Design the squeezed suction source of a manual pipette controller, which must lift a 500 mm water column (4.9 kPa) and fill a 10 mL pipette from one squeeze of at most 50 N. It stands on a flat disc 38.6 mm across, the datum; a collar 31.4 mm across and 3.2 mm high rises from the disc into its mouth, and a screwed ring with a 36.6 mm opening clamps its edge, leaving 1.95 mm above the disc and 39.6 mm across. It may rise 112 mm above the disc and be 65 mm wide, works at 0 to 35 °C in gloved hands, and is needed 50,000 times a year.

The wall is the spring, so material and thickness set the suction. Silicone keeps its stiffness from 0 to 35 °C; I take a hard grade, 70 Shore A, and a 2.8 mm wall. The estimate is 8 kPa with 30 mL squeezed out, to be tested.

The body is 50 mm across and 86.3 mm high and holds about 94 mL, so 30 mL is a third of it. It is moulded in one piece over a core 44.4 mm wide, which leaves through the 30.6 mm mouth at 45% stretch.

The mouth is 0.8 mm smaller than the collar and grips it. The flange is 38.6 mm across and 2.3 mm thick, squeezed by 15% in the 1.95 mm gap. A 0.6 mm fillet eases the corner where the neck leaves it. Twelve round ribs stand 0.8 mm proud for gloves and sink into the wall at both ends.

CAD program (FreeCAD, mm):

```python
"""Bulb."""

import FreeCAD as App
import Part
from FreeCAD import Vector

RIBS = 12
FLANGE_D = 38.6
FLANGE_T = 2.3
FLANGE_BLEND = 0.6
BULB_BORE = 30.6
BULB_WALL = 2.8
BULB = [(17.5, FLANGE_T), (21.2, 9.5), (24.2, 22), (25, 36), (24, 53), (20.8, 67), (15.2, 77.5), (8, 84), (0, 86.3)]
BULB_ENDS = [(0.5, 0.85), (-1, 0)]  # its direction at neck and crown
BULB_RIB_D, BULB_RIB_H, BULB_RIB_SPAN = 3.6, 0.8, (0.09, 0.78)  # the span as shares of the outline
COLLAR_H = 3.2

AXIS = Vector(0, 0, 1)


def spline(points):
    """The smooth edge through the points, with the exact end derivatives BULB_ENDS."""
    spans = [(b - a).Length for a, b in zip(points, points[1:])]
    count = len(spans)
    first, last = [Vector(r, 0, z) for r, z in BULB_ENDS]
    slopes = [first] + [Vector() for _ in range(count - 1)] + [last]
    for _ in range(60):  # settles on equal curvature on both sides of each point
        for i in range(1, count):
            a, b = spans[i - 1], spans[i]
            chords = (points[i] - points[i - 1]) * (3 * b / a) + (points[i + 1] - points[i]) * (3 * a / b)
            slopes[i] = (chords - slopes[i - 1] * b - slopes[i + 1] * a) * (0.5 / (a + b))

    poles = [points[0]]
    knots = [0.0]
    for i, span in enumerate(spans):
        poles += [points[i] + slopes[i] * (span / 3), points[i + 1] - slopes[i + 1] * (span / 3)]
        knots.append(knots[-1] + span)
    poles.append(points[-1])
    curve = Part.BSplineCurve()
    curve.buildFromPolesMultsKnots(poles, [4] + [2] * (count - 1) + [4], knots, False, 3)
    for i in range(2, count + 1):
        curve.removeKnot(i, 1, 1e-7)
    return curve.toShape()


def revolved(edges, corners):
    """The solid of revolution whose outline is the edges, closed through the corners."""
    sides = [Part.makeLine(a, b) for a, b in zip(corners, corners[1:])]
    return Part.Face(Part.Wire(edges + sides)).revolve(Vector(), AXIS, 360)


skin = spline([Vector(r, 0, z) for r, z in BULB])


def under_skin(share, depth):
    """The point that lies depth under the bulb's skin, at that share of its outline."""
    u = skin.getParameterByLength(share * skin.Length)
    point, along = skin.valueAt(u), skin.tangentAt(u)
    return point + Vector(-along.z, 0, along.x) * depth


def bulb_room(depth=BULB_WALL):
    """The inside of the bulb, from its mouth up."""
    mouth = BULB_BORE / 2 + BULB_WALL - depth
    foot = Vector(mouth, 0, COLLAR_H + 0.6)
    crown = Vector(0, 0, BULB[-1][1] - depth)
    side = spline([foot] + [under_skin(k / 10, depth) for k in range(1, 10)] + [crown])
    return revolved([side], [crown, Vector(), Vector(mouth, 0, 0), foot])


first, last = BULB_RIB_SPAN
crest = [under_skin(first + (last - first) * k / 16, BULB_RIB_D / 2 - BULB_RIB_H) for k in range(17)]
start, end = [under_skin(share, BULB_RIB_D / 2 + 0.2) for share in (first - 0.04, last + 0.04)]

# a round bead that sinks into the wall at both ends
curve = Part.BSplineCurve()
curve.interpolate([start] + crest + [end])
path = curve.toShape()
section = Part.Wire(Part.makeCircle(BULB_RIB_D / 2))
section.Placement = App.Placement(
    start, App.Rotation(Vector(0, 1, 0), Vector(), path.tangentAt(path.FirstParameter), "ZXY")
)
rib = Part.Wire(path).makePipeShell([section], True, False)

# the blend between flange and skin: its centre lies FLANGE_BLEND from both
low, high = 0.0, 5 * FLANGE_BLEND / skin.Length
for _ in range(50):
    share = (low + high) / 2
    if under_skin(share, -FLANGE_BLEND).z < FLANGE_T + FLANGE_BLEND:
        low = share
    else:
        high = share
centre = under_skin(share, -FLANGE_BLEND)
u = skin.getParameterByLength(share * skin.Length)
touch = skin.valueAt(u)
foot = Vector(centre.x, 0, FLANGE_T)
inward = (touch + foot) * 0.5 - centre
middle = centre + inward * (FLANGE_BLEND / inward.Length)
blend = Part.Arc(foot, middle, touch).toShape()
upper_skin = skin.Curve.toShape(u, skin.LastParameter)

bulb = revolved(
    [blend, upper_skin],
    [
        Vector(0, 0, BULB[-1][1]),
        Vector(),
        Vector(FLANGE_D / 2, 0, 0),
        Vector(FLANGE_D / 2, 0, FLANGE_T),
        foot,
    ],
)
bulb = bulb.multiFuse([rib.rotated(Vector(), AXIS, 360 * k / RIBS) for k in range(RIBS)]).removeSplitter()
bulb = bulb.cut(bulb_room()).removeSplitter()

result = bulb
Part.show(result)
```
